Design the left side part of a surge protector's base, from the module's middle (Z 0) out to a neighbouring device (Z 9). X is up from the rail's middle, Y forward from the back; mm.

- Centre part: 90 high (X ±45) and 49 deep, as you are; 4.1 mm spigots, 4.6 long, around 2 mm rivets at X/Y 20.8/3.1, ±26.3/45.7 and −24.6/8.4; barriers enter 6 mm.
- Rail: 35 wide, lips 1 thick, front at Y 5.
- Latch: its wing, X −36 to −21, Y 1.5 to 4.8, Z up to 2.3, slides 2.7 down. You stop it both ways, at 15 N.
- Cartridge: 44.8 high, back at Y 18, grooves 1.5 wide and 1.2 deep at Z 6.9.
- Terminals at X ±34.5: cages 13.7 (Z) by 9.5 (X); captive screws, heads 9.5 wide up to Y 42.4, 3.5 Nm; wires at Y 15 to 23; conductors 9.3 x 1.2.

600 V DC, V-0, IP20; 100,000 yearly.

Cages, screws, conductors and latch are all trapped when this part closes against the centre part, so its rooms open towards Z 0. The mould's own draw can then form them. It is injection moulded in self-extinguishing PA6-GF30 V0, with a 1.4 mm outer wall.

Ribs 0.2 mm off each cage stop it turning with the screw. The torque gives 3,500 Nmm / 13.7 mm, or about 260 N at a corner. A shoulder 0.3 mm in front of each screw head has a 7 mm hole, which keeps the 9.5 mm head in and a finger out.

Two ribs, 1.1 mm wide, run in the cartridge's grooves. Their last 4 mm narrows to 0.4 mm, to find the groove. The latch's track is 17.7 mm long for a 15 mm wing, which leaves the 2.7 mm stroke.

Rivet heads lie in bores 3 mm deep, so the next device can stand flush. The front edge has a small wedge-shaped nick.

CAD program (build123d, mm):

```python
"""Left shell. It lies from Z 0 out to Z -9, so the brief's Z has its sign turned here."""

from build123d import *

HEIGHT = 90
POLE = 18
BASE_DEPTH = 49
TOP, HALF = HEIGHT / 2, POLE / 2
WALL, RIB, DRAFT, PLAY = 1.4, 1.2, 0.5, 0.2
POCKET_X, POCKET_Y, BACK_CHAMFER, BACK_RELIEF, CORNER_R = 22.6, 18, 3, 2, 1
SCREW_X, ACCESS_D, ACCESS_CHAMFER, PANEL_W, PANEL_DEEP = 34.5, 7, 0.5, 13, 0.8
MOUTH_W, MOUTH_Y, APRON_Y, APRON_DEEP = 10.5, (14.5, 26), (12.5, 27), 0.5
NICK_X = (30.5, 34)
NICK = 1
RIVETS = [(20.8, 3.1), (26.3, 45.7), (-26.3, 45.7), (-24.6, 8.4)]
SINK_D, SINK_DEEP = 4.3, 3
RIVET_D = 2
BOSS_D, SPIGOT_D, SPIGOT_H, GUIDE_Y, LEAD_IN = 6.4, 4.1, 4.6, (20, 44), 4
FRONT_WALL = 2.6
FUNNEL_X = 41.3
THROAT_W = 8
BARRIER_T = 1.3
INSIDE = TOP - WALL
RAIL_X, RAIL_Y, HOOK_X = 17.7, 5, 16.2
LIP_SLOT = 1.1, 1.5  # the hook's slot at its root and its mouth
SPINE_Y = RAIL_Y + RIB
LATCH_STROKE = 2.7
WING_X = (-36, -21)
SCREW_LENGTH = 14
HEAD_H = 3.7
HEAD_ROOM = 0.3
WIRE_Y = 15.2
OPENING = 7.9
CAGE_T = 2
CAGE_L = 9.5
BAR_T, BAR_R, BAR_W, BAR_TIP, BAR_KNEE, BAR_HEEL, BAR_TOE = 1.2, 1.5, 9.3, 40.8, 26.2, 18.6, 8
RIDGE_H = 0.4
JAW_Y, FOOT_Y = WIRE_Y + OPENING + RIDGE_H, SPINE_Y + BARRIER_T
HEAD_Y = JAW_Y + BAR_T + SCREW_LENGTH
BAR_PATH = [(x, y + BAR_T / 2) for x, y in [
    (BAR_TOE, FOOT_Y), (BAR_HEEL, FOOT_Y), (BAR_KNEE, FOOT_Y + BAR_KNEE - BAR_HEEL), (BAR_KNEE, JAW_Y), (BAR_TIP, JAW_Y)]]
FLOOR_END = 3.3
BLADE_X = 13.5
BLADE_Z = 1
BLADE_W = 7
GROOVE_Z = 6.9
GROOVE_W = 1.5
GROOVE_DEEP = 1.2
CUT = Mode.SUBTRACT


def level(z):
    return Plane.XY.offset(z)


def patch(x0, x1, y0, y1, mode=Mode.ADD):
    """A rectangle by its edges, in the open sketch."""
    with Locations(((x0 + x1) / 2, (y0 + y1) / 2)):
        Rectangle(abs(x1 - x0), abs(y1 - y0), mode=mode)


def symmetric(*side):
    """A polygon by its upper side, mirrored about the x axis of the open sketch."""
    Polygon(*[(x, -y) for x, y in side], *side[::-1], align=None)


def bent(path, thickness, radius):
    """The section of a strip that is bent along its middle line."""
    with BuildLine() as middle:
        FilletPolyline(path, radius=radius + thickness / 2)
    with BuildSketch() as section:
        for edge in middle.edges():
            trace(edge, thickness)
    return section.sketch


def base_outline(outer):
    """The U of the base, its back relieved to tilt onto the rail; the middle shell leaves the lower foot to the latch."""
    floor = POCKET_Y - PLAY / 2
    hook = [(RAIL_X, RAIL_Y), (RAIL_X, RAIL_Y - LIP_SLOT[0]), (HOOK_X, RAIL_Y - LIP_SLOT[1]), (HOOK_X, 0)]
    foot = [(-TOP, RAIL_Y), (BACK_CHAMFER - TOP, 0), (-RAIL_X - 1.5, 0), (-RAIL_X, 1.5), (-RAIL_X, RAIL_Y)]
    tool_relief = [(-TOP, RAIL_Y + 4), (4 - TOP, RAIL_Y)]
    with BuildSketch() as outline:
        Polygon(*hook, (RIVETS[0][0] + BOSS_D / 2, 0), (TOP - BACK_CHAMFER, BACK_RELIEF), (TOP, RAIL_Y),
                (TOP, BASE_DEPTH), (POCKET_X, BASE_DEPTH), (POCKET_X, floor), (-POCKET_X, floor),
                (-POCKET_X, BASE_DEPTH), (-TOP, BASE_DEPTH), *(foot if outer else tool_relief), align=None)
        fillet([v for v in outline.vertices().group_by(Axis.Y)[-1] if abs(v.X) > SCREW_X], CORNER_R)
        fillet(outline.vertices().sort_by_distance((HOOK_X, 0, 0))[0], 3)
    return outline.sketch


def barriers():
    """Walls of the middle shell that lap the seam between live metal and the rail, the top and the pocket"""
    wall, floor = POCKET_X + WALL, POCKET_Y - WALL
    with BuildSketch() as walls:
        patch(-BLADE_X - BLADE_W / 2, INSIDE, SPINE_Y, SPINE_Y + BARRIER_T)
        patch(INSIDE - BARRIER_T, INSIDE, SPINE_Y, MOUTH_Y[0] - 1)
        patch(INSIDE - BARRIER_T, INSIDE, APRON_Y[1], BASE_DEPTH - FRONT_WALL)
        patch(wall, wall + BARRIER_T, floor, RIVETS[1][1] - BOSS_D / 2)
        patch(BLADE_X + BLADE_W / 2 + 0.5, wall + BARRIER_T, floor - BARRIER_T, floor)
        chamfer(walls.vertices().sort_by_distance((wall + BARRIER_T, floor - BARRIER_T, 0))[0], 1)
    return walls.sketch


def base_rooms(outer, ends):
    """What is cored out of half a pole: all but walls, ribs and bosses"""
    front, guide, boss = BASE_DEPTH - FRONT_WALL, CAGE_L / 2 + PLAY, RIVETS[0][0] + BOSS_D / 2
    cage_back, shoulder = WIRE_Y - CAGE_T, HEAD_Y + HEAD_H + HEAD_ROOM
    with BuildSketch() as rooms:
        patch(-INSIDE, INSIDE, SPINE_Y, front)
        chamfer(rooms.vertices().sort_by_distance((-TOP, 0, 0))[0], 3.4)
        patch(-POCKET_X - WALL, POCKET_X + WALL, POCKET_Y - WALL, front, CUT)
        Polygon((boss, WALL), (FUNNEL_X, WALL + BACK_RELIEF), (FUNNEL_X, RAIL_Y), (boss, RAIL_Y), align=None)
        if outer:
            patch(WING_X[0] - LATCH_STROKE, WING_X[1], WALL, RAIL_Y)  # the latch's track
            patch(WING_X[0] - LATCH_STROKE - RIB, BACK_CHAMFER + 0.5 - TOP, WALL, RAIL_Y)
        else:
            add(barriers(), mode=CUT)
        for s in (1, -1):
            patch(s * POCKET_X, s * (SCREW_X - guide), RIVETS[1][1] - BOSS_D / 2, front, CUT)  # front rivet's boss
            patch(s * (BAR_TOE + PLAY), s * (BAR_TOE + PLAY + RIB), SPINE_Y, POCKET_Y, CUT)  # holds the conductor's toe
        for s in ends:
            low, high = s * (SCREW_X - guide), s * (SCREW_X + guide)
            patch(low - s * RIB, low, cage_back - RIB, front, CUT)  # cage guides
            patch(high, high + s * RIB, JAW_Y + BAR_T + PLAY, front, CUT)
            patch(high, s * TOP, JAW_Y - WALL, JAW_Y + BAR_T + 1.1, CUT)  # holds the conductor's tip by its edges, beside the throat
            patch(s * FUNNEL_X, s * TOP, MOUTH_Y[0] - 1, APRON_Y[1], CUT)  # funnel
            patch(low, s * (SCREW_X + FLOOR_END), cage_back - RIB, cage_back, CUT)  # the open cage's stop
            patch(low, high, shoulder, shoulder + RIB, CUT)  # keeps the screw in
            patch(s * (BAR_KNEE + BAR_T / 2), low, POCKET_Y + 1, POCKET_Y + 1 + RIB, CUT)  # backs the conductor's leg
        x, y = RIVETS[3]
        patch(x - BOSS_D / 2, x + BOSS_D / 2, RAIL_Y, y, CUT)  # rear rivet's boss
        with Locations((x, y)):
            Circle(BOSS_D / 2, mode=CUT)
    return rooms.sketch


def half_pole(outer, ends, side):
    """Half a pole on one side of its seam at Z = 0, with a terminal at the ends named: 1 top, -1 bottom."""
    with BuildPart() as half:
        with BuildSketch(level(HALF)):
            add(base_outline(outer))
        extrude(amount=-HALF, taper=DRAFT)
        with BuildSketch():
            add(base_rooms(outer, ends))
        extrude(amount=HALF - WALL, taper=DRAFT, mode=CUT)
        # U-shaped panels with the screwdriver holes
        with BuildSketch(Plane.XZ.offset(-BASE_DEPTH)):
            with GridLocations(HEIGHT, 0, 2, 1):
                SlotCenterToCenter(2 * (TOP - SCREW_X), PANEL_W)
        extrude(amount=PANEL_DEEP, mode=CUT)
        floors = half.faces().filter_by(Axis.Y).filter_by_position(Axis.Y, BASE_DEPTH - 1, BASE_DEPTH - PANEL_DEEP / 2)
        draft(floors, level(PANEL_W / 2), -DRAFT)
        with Locations(Plane.XZ.offset(PANEL_DEEP - BASE_DEPTH)), GridLocations(2 * SCREW_X, 0, 2, 1):
            on_face = (Align.CENTER, Align.CENTER, Align.MIN)
            Cylinder(ACCESS_D / 2, BASE_DEPTH - HEAD_Y, align=on_face, mode=CUT)
            Cone(ACCESS_D / 2 + ACCESS_CHAMFER, ACCESS_D / 2, ACCESS_CHAMFER, align=on_face, mode=CUT)
        if side > 0:  # blade slots
            with Locations((BLADE_X, POCKET_Y), (-BLADE_X, POCKET_Y)):
                Box(BLADE_W + 3 * PLAY, 3 * WALL, 4 * BLADE_Z, mode=CUT)
        for s in ends:
            # wire funnel in a shallow apron
            with BuildSketch(level(0)):
                patch(s * (TOP - APRON_DEEP), s * (TOP + 1), *APRON_Y)
            extrude(amount=PANEL_W / 2, taper=DRAFT, mode=CUT)
            with BuildSketch(Plane.YZ.offset(s * TOP)):
                patch(*MOUTH_Y, -MOUTH_W / 2, MOUTH_W / 2)
            with BuildSketch(Plane.YZ.offset(s * (FUNNEL_X - 0.1))):
                patch(WIRE_Y - 0.1, JAW_Y + 0.1, -THROAT_W / 2, THROAT_W / 2)
            loft(mode=CUT)
            # the throat stays behind the jaw's face, so the wire is clamped between metal only
            with BuildSketch():
                patch(s * SCREW_X, s * FUNNEL_X, WIRE_Y, JAW_Y + 0.1)
            extrude(amount=THROAT_W / 2, taper=DRAFT, mode=CUT)
        for s in (1, -1):
            # seat of the conductor
            with BuildSketch():
                add(bent([(s * x, y) for x, y in [*BAR_PATH[:-1], (BAR_TIP + PLAY, BAR_PATH[-1][1])]], BAR_T + PLAY, BAR_R - PLAY / 2))
            extrude(amount=(BAR_W + PLAY) / 2, taper=DRAFT, mode=CUT)
    return half.part


def outer_shell(ends, side):
    with BuildPart() as shell:
        add(half_pole(True, ends, side))
        # pointed ribs that run in the cartridge's grooves
        (root, tip), flank = GUIDE_Y, GROOVE_W / 2 - PLAY
        for s in (1, -1):
            with BuildSketch(Plane.YZ.offset(s * (POCKET_X + PLAY))), Locations((0, GROOVE_Z)):
                symmetric((root, flank), (tip - LEAD_IN, flank), (tip, PLAY))
            extrude(amount=-s * (GROOVE_DEEP + 0.1))
        # room for the middle shell's barrier and spigots
        with BuildSketch():
            patch(-BLADE_X, BLADE_X, SPINE_Y, FOOT_Y)
        extrude(amount=HALF - WALL, taper=DRAFT, mode=CUT)
        with BuildSketch(), Locations(RIVETS):
            Circle((SPIGOT_D + PLAY) / 2)
        extrude(amount=SPIGOT_H + PLAY, taper=DRAFT, mode=CUT)
        with Locations(level(HALF)), Locations(RIVETS):
            CounterBoreHole((RIVET_D + PLAY) / 2, SINK_D / 2, SINK_DEEP)
    return shell.part


with BuildPart() as shell:
    add(outer_shell((1, -1), -1).mirror(Plane.XY))
    # wedge-shaped nick in the front edge
    with BuildSketch(Plane.XZ.offset(-BASE_DEPTH)):
        Polygon((NICK_X[0], -HALF), (NICK_X[1], -HALF), (NICK_X[1], NICK - HALF), align=None)
    extrude(amount=NICK / 2, mode=CUT)

result = shell.part
```
